A stepper motor has to sit in line with a ball screw, 21.5 mm above a base plate. Design its bracket; we need 450 a year.

Origin: on the base under the axis, at the motor's flange, x toward the motor. The motor has a 42 mm frame, a 22 mm pilot 2 mm long and M3 threads 4.5 mm deep on a 31 mm square. It weighs 0.35 kg and gives at most 0.24 N m.

A 20 mm coupling runs from x = -35 to -13. Its motor-side clamp screw is at x = -16.75, 6.5 mm to one side of the axis, head up, for a 2 mm key. A bearing block ends at x = -44. A connector box begins 21.5 mm to one side of the axis. The edge of a table passes at z = 50, at least 11 mm to one side of the axis.

The base has M4 clearance holes from below at x = -20 and -5, y = ±9, and 4 mm dowels standing 5 mm up at x = -17 and -5, y = 0. The shaft enters the coupling as the motor is fitted. Later the motor must come off alone.

The loads are small, so I take 6061, which mills quickly. The block is 25 mm long, 42 mm wide and 42.5 mm high, which leaves 19 mm in front of it for a hand key.

One 22 mm bore runs right through. It centres the motor's pilot and gives the coupling 1 mm of air all round. Two notches, 5 mm wide and 11 mm long, open the top at 6.5 mm either side of the axis; the clamp screw lies under one of them.

The motor is screwed on from the front. The heads are sunk 12.5 mm, so 16 mm screws take 3.5 mm of the motor's thread, and they come out with the bracket still bolted down.

Underneath, a keyway 4.02 mm wide and 5.5 mm deep is open at the front. The bracket slides along both dowels, and they steer the shaft into the coupling. Four M4 threads, 8.2 mm deep, take the screws from below.

CAD program (CadQuery, mm):

```python
"""Motor bracket. The motor face is NEMA 17: a 22 pilot and four M3 on a 31 square.

The motor's flange, x = 0 in the brief, lies on x = 85 here; y and z are the same.
"""

import math
import cadquery as cq

PITCH = {2.5: 0.45, 3: 0.5, 4: 0.7, 5: 0.8}
CLEAR = {2.5: 2.9, 3: 3.4, 4: 4.5, 5: 5.5, 10: 11}
COUNTERBORE = {2.5: 5, 3: 6, 4: 8, 5: 10, 10: 17.5}
RUN_OUT = 2  # pitches of tap drill under a blind thread
SLOT_PLAY = 0.02  # of the dowels in the keyway, on its width
SEAT_LEAD = 0.5
DOWEL_D = 4
DOWEL_LENGTH = 10
DOWEL_ROOM = 0.5  # above the dowels in the keyway
AXIS_Z = 21.5
BLOCK_CORNER = 1
BRACKET_X = (60, 85)
BRACKET_WIDTH = 42
BRACKET_HEIGHT = AXIS_Z + BRACKET_WIDTH / 2
BRACKET_SCREWS = [(x, y) for x in (65, 80) for y in (-9, 9)]  # M4
BRACKET_DOWELS = [(68, 0), (80, 0)]
KEYWAY = (DOWEL_D + SLOT_PLAY, DOWEL_LENGTH / 2 + DOWEL_ROOM)  # wide and deep: the bracket slides home on its dowels
BRACKET_THREAD = 8.2
MOTOR_SINK = 12.5  # room for a key beside the bearing block: the motor comes off with the bracket in place
NOTCH_SIZE = (11, 5)  # for the key of the coupling
COUPLING_SCREW_Y = 6.5
MOTOR_PITCH = 31
MOTOR_SCREWS = [(y * MOTOR_PITCH / 2, z * MOTOR_PITCH / 2) for y in (-1, 1) for z in (-1, 1)]
MOTOR_PILOT = (22, 2)


def tap_drill(size):
    return round(size - PITCH[size], 2)


def tap_drill_depth(size, thread):
    return round(thread + RUN_OUT * PITCH[size] + 0.2, 1)


def tapped_hole(size, thread):
    """A thread upwards from z = 0, with its tap drill and the point of a 118 degree drill."""
    drill, depth = tap_drill(size) / 2, tap_drill_depth(size, thread)
    return (
        cq.Workplane("XZ")
        .polyline([
            (0, 0),
            (size / 2, 0),
            (size / 2, thread),
            (drill, thread),
            (drill, depth),
            (0, depth + drill / math.tan(math.radians(59))),
        ])
        .close()
        .revolve(360, (0, 0), (0, 1))
    )


length = BRACKET_X[1] - BRACKET_X[0]
bracket = (
    cq.Workplane("XY", origin=(sum(BRACKET_X) / 2, 0, 0))
    .box(length, BRACKET_WIDTH, BRACKET_HEIGHT, centered=(True, True, False))
    .edges("|X")
    .chamfer(BLOCK_CORNER)
    .faces(">X")
    .workplane(origin=(BRACKET_X[1], 0, AXIS_Z))
    .hole(MOTOR_PILOT[0])
    .faces(">X")
    .edges("%CIRCLE")
    .chamfer(SEAT_LEAD)
    .faces("<X")
    .workplane(origin=(BRACKET_X[0], 0, AXIS_Z))
    .pushPoints(MOTOR_SCREWS)
    .cboreHole(CLEAR[3], COUNTERBORE[3], MOTOR_SINK)
)

notches = (
    cq.Workplane("XY", origin=(BRACKET_X[0], 0, AXIS_Z))
    .pushPoints([(0, COUPLING_SCREW_Y), (0, -COUPLING_SCREW_Y)])
    .slot2D(2 * NOTCH_SIZE[0], NOTCH_SIZE[1])
    .extrude(BRACKET_WIDTH / 2)
)
bracket = bracket.cut(notches)

screw_hole = tapped_hole(4, BRACKET_THREAD)
for x, y in BRACKET_SCREWS:
    bracket = bracket.cut(screw_hole.translate((x, y, 0)))

keyway = (
    cq.Workplane("XY", origin=(BRACKET_X[0], 0, 0))
    .slot2D(2 * (BRACKET_DOWELS[1][0] - BRACKET_X[0]) + KEYWAY[0], KEYWAY[0])
    .extrude(KEYWAY[1])
)
lead_in = (
    cq.Workplane("XY", origin=(BRACKET_X[0], 0, 0))
    .polygon(4, KEYWAY[0] + 2 * SEAT_LEAD)
    .extrude(KEYWAY[1])
)
bracket = bracket.cut(keyway.union(lead_in))

result = bracket
```
